This is the upper half of a quadcopter's folding front arm, the same for left and right, 100,000 a year, used outdoors in dry weather. With x outward from the rotor axis and z up from the middle of the light, the arm swings 127° on a 6.6 mm post at x −107 in a fork for a 12.6 mm high root with its underside at z −5.1, where a cam pressed down with 25 N must hold it at both ends; the cam has two 50° lobes, 1.2 mm high at 6.7 mm radius, around a cup 11.1 mm across and 1.3 mm deep. It houses a 20.1 x 15.1 x 25 mm motor that needs cooling, standing on z −6.2 at x −14.75, a bearing tube on the rotor axis that tapers from 8.8 mm at its foot to 8.3 mm at its top, z 16, their carrier with screws at (±11.3, ±10.8), a 20.2 x 6.2 mm lens at x 16.5 and a trim cap pegged at (12.6, ±5) on z 5.6, four 1 mm wires run along the beam and are gripped before the hinge, and the rotor lifts with 1.6 N.

The shell is moulded in ABS with 1.2 mm walls. The load is small, so the contents set the shape.

A tower rises to z 22.3, which leaves 2.3 mm above the motor's can for its terminals. Five ribs grip the top of the can, and a collar with three ribs centres the bearing tube, so neither rocks on the carrier below. Slots round the tower and vents in its roof let the rotor's downwash in over the motor, and it leaves through slots in the lower shell.

Four bosses take the carrier's screws, and two more along the beam hold the lower shell.

The root has a well for the cam's cup and two pairs of notches, 66° to either side of the arm. That is 2.5° past half the swing, so the cam still pushes when the arm meets its stop. Being symmetrical, the notches suit left and right arms from one mould. The root's roof is 2.6 mm thick, which leaves 1.2 mm under the 1.4 mm well.

CAD program (CadQuery, mm):

```python
"""Front arm upper shell."""

import math
import cadquery as cq

WALL = 1.2
DRAFT, DEEP_DRAFT, PIN_DRAFT = 1.0, 0.7, 0.6
LEAD_IN = 0.4
PEG_PLAY = 0.2
PILOT_D = 1.4
BOSS_D = 3.7
PILOT_DEPTH = 5.6
FRONT, REAR = -1, 1
ROOT_Z = {FRONT: 33.9, REAR: 11.7}
ROOT_H, ROOT_D, ROOT_PLAY = 12.6, 16.4, 0.25
SWEEP = 37
FOLD = 90 + SWEEP
POST_D = 6.6
POST_PLAY = 0.2
LUG_BOSS_D = 9
CAM_CUP = (11.1, 1.3)
CAM_LOBE, LOBE_R, LOBE_FLANK, LOBE_LAND = 1.2, 6.7, 50, 10  # height, mean radius, the flank's slope there, the tip in degrees
LOBE_RAMP = math.degrees(CAM_LOBE / math.tan(math.radians(LOBE_FLANK)) / LOBE_R)
NOTCH_BEYOND, ROOT_ROOF = 2.5, 2.6  # each notch lies so many degrees past its stop, and the cam presses the arm home
ARM_L = 107
POD_Z = {FRONT: 39, REAR: 28.5}
BEAM_END_Z = {FRONT: -6.6, REAR: -15.8}
BEAM_SEAM_H, BEAM_SLOPE_X = 6.1, (-95, -22)
BEAM_ROWS = [(-ARM_L, 7.9, 1), (-95, 7.9, 1), (-39, 8.7, 1), (-36, 8.8, 0), (-29, 9, 0), (-22, 9.9, 0), (-14, 9.9, 0)]  # x, half width, fluted
BEAM_EDGE, BEAM_LOW_EDGE, FLUTE = 2.3, 1.6, 1.1
BEAM_SCREWS_X = (-81, -43)
BEAM_SEAT_H = 5.4
POD_SEAM = {FRONT: [(0, -1.3), (2.5, 0)], REAR: [(0, -9), (8, 0)]}
POD_WAIST = {FRONT: -0.7, REAR: -4.5}
POD_HALF, POD_CROWN_HALF, POD_TIP = 14.1, 11, 16.5
POD_FLANK = [(-14.8, -10, 1), (0, -12.8, 40), (14, -8.6, 2.5), (14, 7.2), (0, 12.4, 34), (-14.8, 8.4)]
POD_CROWN = [(-17.5, -11.4, 2.4), (0, -15.3, 44), (POD_TIP, -10.4, 4), (POD_TIP, 8.4), (0, 15.4, 34), (-17.5, 10.6)]
POD_MIDDLE = [(-17.5, -11.4, 2.4), (0, -14.8, 50), (17, -11.5, 4), (17, 8.4), (0, 15.4, 34), (-17.5, 10.6)]
TOWER = [(-26.5, -10.1, 8), (9.8, -10.1, 9.9), (9.8, 10.1, 9.9), (-26.5, 10.1, 8)]
TOWER_Z, TOWER_EDGE, TOWER_HOLE_D, TUBE_RIB_ANGLES = 22.3, 1.8, 9, (0, 115, -115)
COLLAR_D, COLLAR_Z, MOTOR_RIB_Z, MOTOR_RIBS_X, BOSS_RECESS = 11.2, 12.5, 9, (-18.6, -7.6), (7, 0.3)
SUMP_Z, SUMP_EDGE = {FRONT: -13.9, REAR: -15.9}, 2.2
SLOT_W, SIDE_SLOT_X, SIDE_SLOT_Z, END_SLOT_Z, END_SLOT_ANGLE = 3.2, -12.5, 13, 7.5, 45
CAP_X, CAP_Z = 10.3, 5.6
CAP_PEGS = [(12.6, 5), (12.6, -5)]
CAP_PEG_D = 1.6
POD_SCREWS = [(x, y) for x in (-11.3, 11.3) for y in (-10.8, 10.8)]
LENS_SIZE = (20.2, 6.2)
LENS_R = 2
LENS_BACK_X = POD_TIP - WALL - 0.15
GRIP_X = -91
GRIP_GAP = 0.8
MODULE = 0.5
PINION_TEETH = 11
GEAR_TEETH = 48
MOTOR_X = -MODULE * (PINION_TEETH + GEAR_TEETH) / 2
MOTOR_D = 20.1
MOTOR_FLATS = 15.1
MOTOR_L = 25
CARRIER_Z = -7.4
TUBE_D = 8.8
MOTOR_Z = CARRIER_Z + WALL


def slope(degrees):
    return math.tan(math.radians(degrees))


def between(x, a, b):
    """The value at x on the straight line through the points a and b."""
    return a[1] + (b[1] - a[1]) * (x - a[0]) / (b[0] - a[0])


def turns(corners):
    """Each corner with its radius and the directions in which the outline comes and goes."""
    points = [cq.Vector(c[0], c[1], 0) for c in corners]
    for c, a, b, d in zip(corners, points[-1:] + points, points, points[1:] + points[:1]):
        yield b, c[2] if len(c) > 2 else 0, (b - a).normalized(), (d - b).normalized()


def inset(corners, by):
    """The same outline, further in."""
    hand = math.copysign(1, sum(a[0] * b[1] - a[1] * b[0] for a, b in zip(corners, corners[1:] + corners[:1])))
    out = []
    for at, r, come, go in turns(corners):
        p = at + cq.Vector(0, 0, hand).cross(come + go) * (by / (1 + come.dot(go)))
        out.append((p.x, p.y, r and max(r - math.copysign(1, hand * come.cross(go).z) * by, 0.2)))
    return out


def corner_points(corners):
    """For each corner: the start, middle and end of its arc, or the corner itself."""
    for at, r, come, go in turns(corners):
        half = come.getAngle(go) / 2
        yield [at - come * (r * math.tan(half)), at + (go - come).normalized() * (r * (1 / math.cos(half) - 1)), at + go * (r * math.tan(half))] if r else [at]


def outline(corners, place):
    """A closed wire through corners (u, v, radius); place(u, v) sets it in space."""
    ends, edges = [[place(p.x, p.y) for p in points] for points in corner_points(corners)], []
    for this, following in zip(ends, ends[1:] + ends[:1]):
        if len(this) > 1:
            edges.append(cq.Edge.makeThreePointArc(*this))
        edges.append(cq.Edge.makeLine(this[-1], following[0]))
    return cq.Wire.assembleEdges(edges)


def oblong(w, h, r=0, at=(0, 0)):
    return [(at[0] + i * w / 2, at[1] + j * h / 2, r) for i, j in ((-1, -1), (1, -1), (1, 1), (-1, 1))]


def loft(wires, ruled=True):
    return cq.Workplane(obj=cq.Solid.makeLoft(wires, ruled))


def group(bodies):
    """Several bodies on one stack, to be added or cut together."""
    together = cq.Workplane()
    for body in bodies:
        together.add(body)
    return together


def stack(corners, levels):
    """A ruled loft of one outline through levels (height, inset)."""
    return loft([outline(inset(corners, by), lambda u, v: cq.Vector(u, v, z)) for z, by in levels])


def pad(corners, start, end, draft=0.0):
    """An extrusion that narrows from start to end by its draft."""
    return stack(corners, [(start, 0), (end, abs(end - start) * slope(draft))])


def rod(at, d, start, end, draft=0.0):
    """A round pin or hole, d across at start, that narrows toward end by its draft."""
    base = cq.Plane((at[0], at[1], start), (1, 0, 0), (0, 0, math.copysign(1, end - start)))
    length = abs(end - start)
    if draft:
        body = cq.Solid.makeCone(d / 2, d / 2 - length * slope(draft), length)
    else:
        body = cq.Solid.makeCylinder(d / 2, length)
    return cq.Workplane(obj=body.moved(cq.Location(base)))


def pilot(at, face, toward, depth=PILOT_DEPTH):
    """The hole for a thread-forming screw."""
    return rod(at, PILOT_D, face, face + math.copysign(depth, toward), PIN_DRAFT)


def lobes(inner, outer):
    """The cam's two lobes, or a pair of notches, hanging from z = 0. Their flanks are radial, so that they bear along their whole length."""
    def section(z, half, by):
        return outline([(x, way * x * slope(half)) for x, way in ((inner + by, -1), (outer - by, -1), (outer - by, 1), (inner + by, 1))], lambda x, y: cq.Vector(x, y, z))

    lobe = loft([section(0, LOBE_LAND / 2 + LOBE_RAMP, 0), section(-CAM_LOBE, LOBE_LAND / 2, 0.05)])
    return group([lobe, lobe.mirror("YZ")])


def beam_z(end, x):
    """The underside of the beam."""
    x = min(max(x, BEAM_SLOPE_X[0]), BEAM_SLOPE_X[1])
    return between(x, (BEAM_SLOPE_X[0], ROOT_Z[end] - POD_Z[end]), (BEAM_SLOPE_X[1], BEAM_END_Z[end]))


def beside_arm_seam(end, side):
    seam = [(x, beam_z(end, x) + BEAM_SEAM_H) for x in (-140, *BEAM_SLOPE_X)] + POD_SEAM[end] + [(45, 0)]
    return cq.Workplane("XZ").polyline(seam + [(45, side * 50), (-140, side * 50)]).close().extrude(45, both=True)


def beam(end, side, wall=0.0):
    def section(x, half, fluted):
        z0, z1, seam = beam_z(end, x) + wall, beam_z(end, x) + ROOT_H - wall, beam_z(end, x) + BEAM_SEAM_H
        y = lambda z: half - wall - side * (z - seam) * slope(DRAFT)
        low, high = BEAM_LOW_EDGE - wall / 2, BEAM_EDGE - wall / 2
        left = [(y(z0) - low, z0), (y(z0 + low), z0 + low)]
        if wall:
            left += [(y(z1 - high), z1 - high - fluted * wall / 4), (y(z1) - high - fluted * FLUTE * (1 + wall / 2), z1)]
        else:
            left += [(y(z1 - high), z1 - high), (y(z1) - high / 2, z1 - high / 2), (y(z1) - high * 0.55 - fluted * FLUTE, z1 - high * 0.45), (y(z1) - high - fluted * FLUTE * 0.8, z1)]
        return outline(left + [(-u, z) for u, z in left[::-1]], lambda u, z: cq.Vector(x, u, z))

    return loft([section(*row) for row in BEAM_ROWS])


def pod(end, side, wall=0.0):
    lean = lambda z: side * (z - POD_WAIST[end]) * slope(DEEP_DRAFT)
    section = lambda corners, by, y: outline(inset([(x - math.copysign(bool(x), x) * lean(z), z - 6 * (side > 0 > z), *r) for x, z, *r in corners], by), lambda x, z: cq.Vector(x, y(z), z))
    mitre = wall * slope(24)
    flank = lambda s: section(POD_FLANK, mitre, lambda z: s * (POD_HALF - wall - lean(z)))
    crowns = [section(POD_CROWN if s else POD_MIDDLE, wall, lambda z: s * (POD_CROWN_HALF - mitre)) for s in (-1, 0, 1)]
    return loft(crowns, ruled=False).union(group([loft([flank(-1), crowns[0]]), loft([crowns[2], flank(1)])]))


def arm_form(end, side, wall=0.0):
    """The outer form of the upper (1) or the lower (-1) shell, or with wall the room in it."""
    z0, seam = beam_z(end, -ARM_L), beam_z(end, 0) + BEAM_SEAM_H
    root = rod((-ARM_L, 0), ROOT_D - 2 * wall, z0 + BEAM_SEAM_H - side, z0 + ROOT_H / 2 + side * (ROOT_H / 2 - wall), DRAFT)
    far, edge = (TOWER_Z, TOWER_EDGE) if side > 0 else (SUMP_Z[end], SUMP_EDGE)
    far, edge = far - side * wall, edge - wall * 0.55
    lean = (abs(far - seam) - edge) * slope(PIN_DRAFT)
    tower = stack(TOWER, [(seam - side * 2.5, wall - 2.5 * slope(PIN_DRAFT)), (far - side * edge, wall + lean), (far, wall + lean + edge)])
    return beam(end, side, wall).union(group([root, tower, pod(end, side, wall)]))


def cap_space(grow=0.0):
    side = [(CAP_X - grow, CAP_Z - grow), (30, CAP_Z - grow), (30, 16), (CAP_X - grow - 0.2, 16)]
    return cq.Workplane("XZ").polyline(side).close().extrude(20, both=True)


def tower_slots():
    """Cooling slots, open through the tower's top edge."""
    def slot(inner, z, angle, at):
        return pad(oblong(4, SLOT_W, 0.5, (inner + 2, 0)), z, TOWER_Z + 1, -DRAFT).rotate((0, 0, 0), (0, 0, 1), angle).translate(at)

    r, half = TOWER[0][2], TOWER[2][1]
    sides = [slot(half - 2, SIDE_SLOT_Z + 1, s * 90, (SIDE_SLOT_X, 0, 0)) for s in (1, -1)]
    return sides + [slot(r - 2, END_SLOT_Z, 180 - s * END_SLOT_ANGLE, (TOWER[0][0] + r, s * (half - r), 0)) for s in (1, -1)]


def tower_bore():
    return rod((0, 0), TOWER_HOLE_D, TOWER_Z, COLLAR_Z - 1, -DEEP_DRAFT)


def tube_ribs():
    """They centre the top of the bearing tube in the tower's bore."""
    r = lambda z: TUBE_D / 2 - (z - MOTOR_Z) * slope(PIN_DRAFT) + 0.01
    wall = TOWER_HOLE_D / 2 + 0.4
    side = [(wall, COLLAR_Z), (r(COLLAR_Z) + LEAD_IN, COLLAR_Z), (r(COLLAR_Z + 1), COLLAR_Z + 1), (r(TOWER_Z), TOWER_Z), (wall, TOWER_Z)]
    rib = loft([outline(side, lambda x, z: cq.Vector(x, way * (0.5 + (z - COLLAR_Z) * slope(PIN_DRAFT)), z)) for way in (-1, 1)])
    return [rib.rotate((0, 0, 0), (0, 0, 1), angle) for angle in TUBE_RIB_ANGLES]


def motor_ribs(end):
    """Five ribs in the tower hold the top of the motor's can."""
    top, half = TOWER_Z - WALL / 2, TOWER[2][1]
    ribs = [pad(oblong(1, 4, at=(x, way * (half - 2))), MOTOR_RIB_Z, top, -PIN_DRAFT) for x in MOTOR_RIBS_X for way in (1, -1)] + [pad(oblong(3, 1, at=(TOWER[0][0] + 1.5, 0)), MOTOR_RIB_Z, top, -PIN_DRAFT)]
    can = lambda z0, z1, draft: rod((MOTOR_X, 0), MOTOR_D + 0.02, z0, z1, draft).intersect(pad(oblong(30, MOTOR_FLATS + 0.02, at=(MOTOR_X, 0)), z0, z1, draft))
    grip = MOTOR_Z + MOTOR_L - 1
    room = can(grip, MOTOR_RIB_Z - 1, -DRAFT).union(can(grip, top + 1, DRAFT))
    form = arm_form(end, 1, WALL / 2)
    return [rib.cut(room).intersect(form) for rib in ribs]


def detent_seat(end):
    """The well for the cam's cup, and the notches for the open and the folded arm."""
    notches = lobes(CAM_CUP[0] / 2 - 0.7, ROOT_D / 2 + 0.6)
    turned = [notches.rotate((0, 0, 0), (0, 0, 1), s * (FOLD / 2 + NOTCH_BEYOND)) for s in (1, -1)]
    well = rod((0, 0), CAM_CUP[0] + 0.4, 0, -CAM_CUP[1] - 0.1, DRAFT)
    return group([well, *turned]).translate((-ARM_L, 0, beam_z(end, -ARM_L) + ROOT_H))


def light_window():
    return (
        cq.Workplane("YZ", origin=(POD_TIP - 2, 0, 0))
        .rect(LENS_SIZE[0] + 0.2, LENS_SIZE[1] + 0.2)
        .extrude(5)
        .edges("|X")
        .fillet(LENS_R + 0.1)
    )


def post_bore(end):
    z0 = beam_z(end, -ARM_L)
    return rod((-ARM_L, 0), POST_D + POST_PLAY, z0 + ROOT_H + ROOT_PLAY, z0 - 1, PIN_DRAFT)


def wire_grip(end, side):
    """One of the two ribs that pinch the wires before the hinge."""
    z = beam_z(end, GRIP_X)
    return pad(oblong(1, 7, at=(GRIP_X, 0)), z + BEAM_SEAM_H + side * GRIP_GAP / 2, z + (ROOT_H + side * (ROOT_H - WALL)) / 2, -PIN_DRAFT)


end = FRONT

z0 = beam_z(end, -ARM_L)
inside = arm_form(end, 1, WALL / 2).cut(cap_space(WALL / 2))

part = arm_form(end, 1).cut(arm_form(end, 1, WALL).cut(cap_space(WALL))).cut(cap_space())
part = part.union(group([
    rod((-ARM_L, 0), LUG_BOSS_D, z0, z0 + ROOT_H - WALL / 2, -DRAFT),
    rod((-ARM_L, 0), ROOT_D - WALL, z0 + ROOT_H - ROOT_ROOF, z0 + ROOT_H - WALL / 2, -DRAFT),
    wire_grip(end, 1),
]))
part = part.union(group(
    pad(oblong(2.6, 3, at=(x, y + math.copysign(1.5, y))), MOTOR_Z + 0.4, 14, -PIN_DRAFT).intersect(inside) for x, y in POD_SCREWS
))
part = part.cut(beside_arm_seam(end, -1))
part = part.union(group(rod(p, BOSS_D, MOTOR_Z, 14, -PIN_DRAFT).intersect(inside) for p in POD_SCREWS))
part = part.union(group(
    pad(oblong(1.8, 1, at=(LENS_BACK_X - 2.1, s * 9.7)), MOTOR_Z + 0.4, CAP_Z - WALL / 2, -PIN_DRAFT) for s in (1, -1)
))  # they back the lens
part = part.cut(group(pilot(p, MOTOR_Z, 1, 9 if p[0] > 0 else 14) for p in POD_SCREWS))
part = part.union(
    rod((0, 0), COLLAR_D, COLLAR_Z, TOWER_Z - WALL / 2, -PIN_DRAFT)
    .intersect(pad(oblong(12, 14, at=(2.8, 0)), COLLAR_Z, TOWER_Z, -PIN_DRAFT))
)  # steadies the bearing tube
part = part.cut(group([
    tower_bore(),
    rod((MOTOR_X, 0), BOSS_RECESS[0], TOWER_Z - WALL, TOWER_Z - WALL + BOSS_RECESS[1], 30),
]))
part = part.union(group(tube_ribs() + motor_ribs(end)))
for x in BEAM_SCREWS_X:
    face, root = beam_z(end, x) + BEAM_SEAT_H, beam_z(end, x) + ROOT_H - WALL / 2
    part = part.union(rod((x, 0), BOSS_D, face, root, -DRAFT)).cut(pilot((x, 0), face, 1))
part = part.cut(detent_seat(end)).cut(post_bore(end)).cut(group(tower_slots()))

# the motor's vents
vents = (
    cq.Workplane("XY", origin=(MOTOR_X - 1.5, 0, TOWER_Z))
    .circle(1.6)
    .polarArray(4.6, 0, 360, 4)
    .slot2D(3.6, 2, 90)
    .extrude(-WALL - 0.1)
)
part = part.cut(vents)
part = part.cut(group([light_window(), *(rod(p, CAP_PEG_D + PEG_PLAY, CAP_Z + 1, CAP_Z - WALL - 0.1) for p in CAP_PEGS)]))

result = part
```
